This arm carries a floor robot's drive wheel and gear train and lets the wheel drop 25°. Datum: pivot axis and the arm's inner face; x rearward, y up, z outward.

- Pivot: two bearings, bores 27.6 mm at z −24.5 and 28.1 mm at z −1.5.
- Motor on the pivot axis: can 24.4 × 31 mm, boss 6.4 mm, two M3 screws at 8.5 mm radius.
- Gear pins, 2 mm: (10.3, 3.8), (25.1, 6.4), (42.7, 5.3). Largest gear radii there: 8.4, 11.2, 13.4 mm; at the axle 15 mm.
- Axle, 5 mm, at (60, −3), in two bushes 9 × 5 mm.
- Wheel: 68 mm, z −21.5 to −0.5, hollow toward the arm; its hub ring has a 15 mm bore.
- A cover closes the gears at z 10.5.
- Spring: up to 10 N rearward at (0, 32.5), z 8.
- A light barrier at radius 30 to 35 mm above the pivot, x −9.6 to −3.6, senses the drop; its slot is 4 mm wide, z −1 to 3.
- Worst wheel load 36 N. Dust, hair, grease.
- 50,000 a year.

Gear centres, pivot and axle must keep their distances under load, so one moulding in glass-filled nylon, PA6-GF30, holds them all.

The pivot is a sleeve 28 mm across and 26.5 mm long with the motor inside it, so motor and bearing share the same room. The gear box follows the train with 1.6 to 1.8 mm walls and a 1.7 mm floor.

A 13 mm boss stands 12.5 mm out from the inner face, inside the wheel's hub ring. One bush then lies in line with the wheel's middle at z −11, and the axle hardly overhangs. At the boss's root, 36 N × 11 mm over 166 mm³ is 2.4 MPa.

The spring hooks onto a 3.6 mm peg on a 6 × 4 mm lever: 10 N × 4 mm/4.6 mm³ = 9 MPa at the peg's root. A notch keeps the hook in place, and costs a slide in the mould. A 2 mm vane beside the lever works the light barrier. Two of the three screw bosses end in spigots that locate the cover.

The model, in CadQuery:

```python
"""Right arm."""

import math
import cadquery as cq

SIDES = (-1, 1)  # left, right
DRAFT = 0.6  # degrees, on moulded walls deeper than SHALLOW unless they name their own
SHALLOW = 3
THIN_CORNER_R = 0.8
PRESS = 0.04  # what a moulded seat is smaller than its bronze bush
PIN_PRESS = 0.02  # the same for thin pins in filled nylon or PC
LEAD_IN = 0.3


def polar(radius, angle, centre=(0, 0)):
    return centre[0] + radius * math.cos(math.radians(angle)), centre[1] + radius * math.sin(math.radians(angle))


SMALL = dict(d=2.2, head=4.2, high=1.8, pilot=1.75, clear=2.5, coarse=2.8, boss=5, spigot=3.8)
SPIGOT_L = 1
WHEEL_D = 68
WHEEL_Y = 3
ARM_X = 119.5
ARM_SPLIT = 10.5
ARM_WALL = 1.7
PIVOT_Y = -57
PIVOT_Z = 37
SLEEVE_R, SLEEVE_L = 14, 26.5  # round the motor; the arm swings on it
WHEEL_STAGES = [(0.5, 12, 32), (0.6, 14, 36), (0.8, 12, 32), (0.8, 12, 36)]  # module, pinion, wheel: 55 to 1
SHIFT = 0.3  # of every pinion; its wheel is shifted back as far
WHEEL_LEVELS = (2.1, 6.7, 7.1, 12.3)  # the two planes of gears
ARM_BENDS = (20, 10)  # slopes of the train's first two steps, in degrees
BUSH_D, BUSH_L, BUSH_Z = 9, 5, (-12.5, -3.3)
GEAR_PIN_D = 2
GEAR_PIN_Z = 0.4
WHEEL_MOTOR = dict(d=24.4, long=31, shaft=2, reach=7.5, boss=6.4, screws=8.5, thread=3)
LEVER, LEVER_W = 32.5, 6
WHEEL_SPRING = dict(x=127.5, outer=7.5, wire=0.8, coils=42, fitted=80, free=48)
SPRING_PEG, HOOK_NOTCH = 3.6, (0.8, 1.2)  # diameter of the lever's peg, and depth and width of the notch in which the spring's hook lies
VANE = dict(inner=29.8, outer=35.4, reach=13.5, foot=28, thick=2)  # leaves the drop barrier when the wheel hangs 13 mm down


def centre_distance(module, pinion, wheel):
    return module * (pinion + wheel) / 2


def direction(start, end):
    return math.degrees(math.atan2(end[1] - start[1], end[0] - start[0]))


def wheel_train():
    """The five shafts in a wheel arm, from the motor to the axle."""
    steps = [centre_distance(*stage) for stage in WHEEL_STAGES]
    first = polar(steps[0], ARM_BENDS[0])
    second = polar(steps[1], ARM_BENDS[1], first)
    axle = (WHEEL_Y - PIVOT_Y, WHEEL_D / 2 - PIVOT_Z)
    span = math.dist(second, axle)
    rise = math.degrees(math.acos((steps[2] ** 2 + span**2 - steps[3] ** 2) / (2 * steps[2] * span)))
    return [(0, 0), first, second, polar(steps[2], direction(second, axle) + rise, second), axle]


WHEEL_SHAFTS = wheel_train()
ARM_RADII = [SLEEVE_R, *(module * (wheel / 2 + 1 - SHIFT) + 0.9 + ARM_WALL for module, _, wheel in WHEEL_STAGES)]
ARM_SCREWS = [polar(ARM_RADII[shaft] + out, angle, WHEEL_SHAFTS[shaft]) for shaft, angle, out in ((4, -124, 2.4), (0, 118, 2.3), (4, 50, 2.3))]
WHEEL_MOTOR_SCREWS = [polar(side * WHEEL_MOTOR["screws"], ARM_BENDS[0] + 90) for side in SIDES]


def narrowing(depth):
    """What a drafted wall moves in over its depth."""
    return abs(depth) * math.tan(math.radians(DRAFT))


def chain(centres, radii, z):
    """Circles joined by their common tangents, as a gear case wraps its gears."""
    right, left = [], []  # directions from the centres to the tangents on either side
    for a, b, ra, rb in zip(centres, centres[1:], radii, radii[1:]):
        line, spread = direction(a, b), math.degrees(math.acos((ra - rb) / math.dist(a, b)))
        right.append(line - spread)
        left.append(line + spread)
    last = len(centres) - 1
    turns = [(i, right[i - 1], right[i]) for i in range(1, last)]
    turns.append((last, right[-1], left[-1]))
    turns += [(i, left[i], left[i - 1]) for i in range(last - 1, 0, -1)]

    start, end = left[0], right[0] + 360
    outline = (
        cq.Workplane("XY", origin=(0, 0, z))
        .moveTo(*polar(radii[0], start, centres[0]))
        .threePointArc(polar(radii[0], (start + end) / 2, centres[0]), polar(radii[0], end, centres[0]))
    )
    for i, start, end in turns:
        centre, radius, middle = centres[i], radii[i], (start + end) / 2
        if end < start:  # an inside corner, where the tangents cross
            outline = outline.lineTo(*polar(radius / math.cos(math.radians(end - start) / 2), middle, centre))
        else:
            outline = outline.lineTo(*polar(radius, start, centre)).threePointArc(polar(radius, middle, centre), polar(radius, end, centre))
    return outline.close()


def revolved(profile, places):
    """A profile of (radius, z) turned about upright axes."""
    solid = cq.Workplane("XZ").polyline(profile).close().revolve(360, (0, 0, 0), (0, 1, 0)).val()
    return cq.Workplane("XY").newObject([solid.moved(cq.Location(cq.Vector(x, y, 0))) for x, y in places])


def drafted(places, d, z0, z1):
    """Round bosses from z0 to z1, narrowing on their way by the draft."""
    return revolved([(0, z0), (d / 2, z0), (d / 2 - narrowing(z1 - z0), z1), (0, z1)], places)


def straight(places, d, z0, z1):
    return cq.Workplane("XY", origin=(0, 0, z0)).pushPoints(places).circle(d / 2).extrude(z1 - z0)


def waisted(places, d, z0, waist, z1):
    """A through opening that widens both ways from where the mould's halves meet."""
    radius = d / 2
    return revolved([(0, z0), (radius + narrowing(waist - z0), z0), (radius, waist), (radius + narrowing(z1 - waist), z1), (0, z1)], places)


def pilots(places, screw, mouth, depth):
    radius, way = screw["pilot"] / 2, math.copysign(1, depth)
    tip = radius - narrowing(depth)
    return revolved([(0, mouth), (radius + LEAD_IN, mouth), (radius, mouth + LEAD_IN * way), (tip, mouth + depth), (0, mouth + depth)], places)


def seats(places, d, floor, mouth):
    """Press seats of bushes and bearings: straight for a short way from the floor, then opening as a lead-in."""
    radius, grip = (d - PRESS) / 2, floor + math.copysign(SHALLOW, mouth - floor)
    return revolved([(0, floor), (radius, floor), (radius, grip), (radius + 0.15, mouth), (0, mouth)], places)


def bores(places, d, mouth, floor):
    """Plain holes with a lead-in, for what is pressed or glued in."""
    lead = math.copysign(LEAD_IN, floor - mouth)
    return revolved([(0, mouth), (d / 2 + LEAD_IN, mouth), (d / 2, mouth + lead), (d / 2, floor), (0, floor)], places)


def arm_outline(inset, z):
    return chain(WHEEL_SHAFTS, [radius - inset for radius in ARM_RADII], z)


def lever_notch():
    """In the front of the lever's peg."""
    (deep, wide), z = HOOK_NOTCH, WHEEL_SPRING["x"] - ARM_X
    return (
        cq.Workplane("XY")
        .box(SPRING_PEG, 2 * SPRING_PEG, wide)
        .translate((-SPRING_PEG / 2, LEVER, z))
        .cut(straight([(deep, LEVER)], SPRING_PEG, z - wide, z + wide))
    )


def vane():
    sector = cq.Workplane("XY").box(VANE["reach"], 40 - VANE["foot"], VANE["thick"], centered=False).translate((-VANE["reach"], VANE["foot"], 0))
    return cq.Workplane("XY").circle(VANE["outer"]).circle(VANE["inner"]).extrude(VANE["thick"]).intersect(sector)


def make_right_arm():
    axle, motor = WHEEL_SHAFTS[-1], WHEEL_MOTOR
    pins = WHEEL_SHAFTS[1:4]

    # drawn at the split, where the case is narrowest
    arm = arm_outline(narrowing(ARM_SPLIT), ARM_SPLIT).extrude(-ARM_SPLIT, taper=-DRAFT)

    lever_foot = SLEEVE_R - 4
    lever = (
        cq.Workplane("XY", origin=(0, (lever_foot + LEVER) / 2, 0))
        .slot2D(LEVER - lever_foot + LEVER_W, LEVER_W, 90)
        .extrude(4, taper=DRAFT)
    )
    arm = arm.union(lever).union(drafted([(0, LEVER)], SPRING_PEG, 4, ARM_SPLIT)).cut(lever_notch())
    arm = arm.union(vane())
    arm = arm.union(drafted(ARM_SCREWS, 5.6, 0, ARM_SPLIT))

    cavity = arm_outline(ARM_WALL + 0.1, ARM_WALL).extrude(ARM_SPLIT + 1 - ARM_WALL, taper=-DRAFT)
    arm = arm.cut(cavity.faces("<Z").edges().fillet(THIN_CORNER_R))

    # Spigots on the first two screw bosses locate what is screwed to the face; all pilot holes end at one depth
    arm = arm.union(straight(ARM_SCREWS[:2], SMALL["spigot"], ARM_SPLIT, ARM_SPLIT + SPIGOT_L))
    arm = arm.cut(pilots(ARM_SCREWS[:2], SMALL, ARM_SPLIT + SPIGOT_L, -9.5))
    arm = arm.cut(pilots(ARM_SCREWS[2:], SMALL, ARM_SPLIT, -9.5 + SPIGOT_L))

    arm = arm.union(drafted([(0, 0)], 2 * SLEEVE_R, 0, -SLEEVE_L))
    bore_r = (motor["d"] + 0.1) / 2
    motor_bore = revolved([(0, 0), (bore_r, 0), (bore_r + narrowing(SLEEVE_L), -SLEEVE_L), (0, -SLEEVE_L)], [(0, 0)])
    arm = arm.cut(motor_bore.faces(">Z").edges().fillet(THIN_CORNER_R))

    arm = arm.union(drafted([axle], BUSH_D + 4, 0, BUSH_Z[0]))
    reach = BUSH_D / 2 + 3
    boss_foot = cq.selectors.BoxSelector(
        (axle[0] - reach, axle[1] - reach, -0.5), (axle[0] + reach, axle[1] + reach, 0.5), boundingbox=True
    )
    arm = arm.edges(boss_foot).fillet(THIN_CORNER_R)

    arm = arm.union(straight(pins, 5, ARM_WALL, WHEEL_LEVELS[0] - 0.1))
    arm = arm.cut(seats([axle], BUSH_D, BUSH_Z[0] + BUSH_L, BUSH_Z[0]))
    arm = arm.cut(seats([axle], BUSH_D, BUSH_Z[1], BUSH_Z[1] + BUSH_L))
    arm = arm.cut(waisted([axle], BUSH_D - 2, BUSH_Z[0], -5.5, ARM_WALL))
    for places, d in (([(0, 0)], motor["boss"] + 0.1), (WHEEL_MOTOR_SCREWS, 3.2), (pins, 1.2)):
        arm = arm.cut(straight(places, d, 0, 2.5))
    return arm.cut(bores(pins, GEAR_PIN_D - PIN_PRESS, WHEEL_LEVELS[0] - 0.1, GEAR_PIN_Z))


result = make_right_arm()
```
